Design the moving closure of the valve in an oil gun. The datum is the edge where the seat's cone meets the throat.

- Upstream: a 17.5 mm guide bore, ending in a 118° cone. Downstream: a 9.5 mm throat.
- An O-ring, 6 × 2.5 mm, carried by this part, seals on the cone. It must not be washed off.
- A spring, 15.5 mm outside and 11.1 mm inside, pushes downstream with 160 N; its end stands 14 mm upstream of the datum.
- A cross shaft opens the valve. Its flat lies 15 mm downstream when shut, and its edge, 2 mm off the valve's axis, pushes the closure back by 3.2 mm.
- About 10 bar upstream when shut; 8.7 L/min must pass when open.
- The O-ring must not carry the spring's full force.
- 1,000 a year, always in oil.

Oil has to get past a part that is also guided, so I turn it from 15 mm hexagon bar. The six corners, 17.3 mm across, slide in the bore, and the flats leave 46 mm² for the oil, or 3.2 m/s. Free-cutting steel will do, bare, as it lives in oil.

The corners are bevelled to the cone's angle and stop on it, metal to metal. This limits the O-ring's squeeze to about 0.4 mm, or 16%. The ring sits on a 6 mm neck behind a 9.2 mm lip. The lip is wider than the ring's mean diameter, so it holds the ring. It also enters the throat with 0.15 mm all round and chokes the flow until the ring has left its seat.

A 5 mm stem reaches to the shaft's flat. Opening takes 160 N plus 71 N of oil pressure, 12 MPa in the stem. The shaft's edge pushes 2 mm off the axis, which adds 38 MPa of bending. The 50 MPa in all is little for this steel. At the back a 10 mm spigot centres the spring.

The part in CadQuery (millimetres):

```python
"""Valve poppet: z = 0 at the face behind its O-ring, 1.95 mm upstream of the brief's datum when shut; the stem points downstream, along +z."""

from math import cos, radians, tan
import cadquery as cq

PIVOT_X = -92
VALVE_X = -107
THROAT_D = 9.5
VALVE_L = 12
VALVE_FLATS = 15
VALVE_STOP = 16
SEAT_RING, SEAT_LIP = (6, 2.5), THROAT_D - 0.3  # the lip stands over the ring's middle, and chokes the throat until the ring is clear


def turned(*points):
    """A half section of (radius, z) points, revolved about Z."""
    return cq.Workplane("XZ").polyline(points).close().revolve(360, (0, 0, 0), (0, 1, 0))


def point(d):
    """The length of a 118 degree drill point."""
    return d / 2 / tan(radians(59))


VALVE_FACE = VALVE_X - point(VALVE_STOP - THROAT_D)

tip, tail, neck, lip, groove = PIVOT_X - VALVE_FACE, -VALVE_L - 5, SEAT_RING[0] / 2, SEAT_LIP / 2, SEAT_RING[1] + 0.2
result = (
    cq.Workplane("XY")
    .workplane(offset=tail)
    .polygon(6, VALVE_FLATS / cos(radians(30)))
    .extrude(tip - tail)
    .intersect(turned((0, tail), (3, tail), (5, tail + 2), (5, -VALVE_L), (7.4, -VALVE_L), (9, 1 - VALVE_L), (9, point(VALVE_STOP - 18)), (VALVE_STOP / 2, 0),
                      (neck, 0), (neck, groove), (lip, groove), (lip, groove + 0.6), (2.5, groove + 1.8), (2.5, tip - 0.3), (2.2, tip), (0, tip)))
)
```
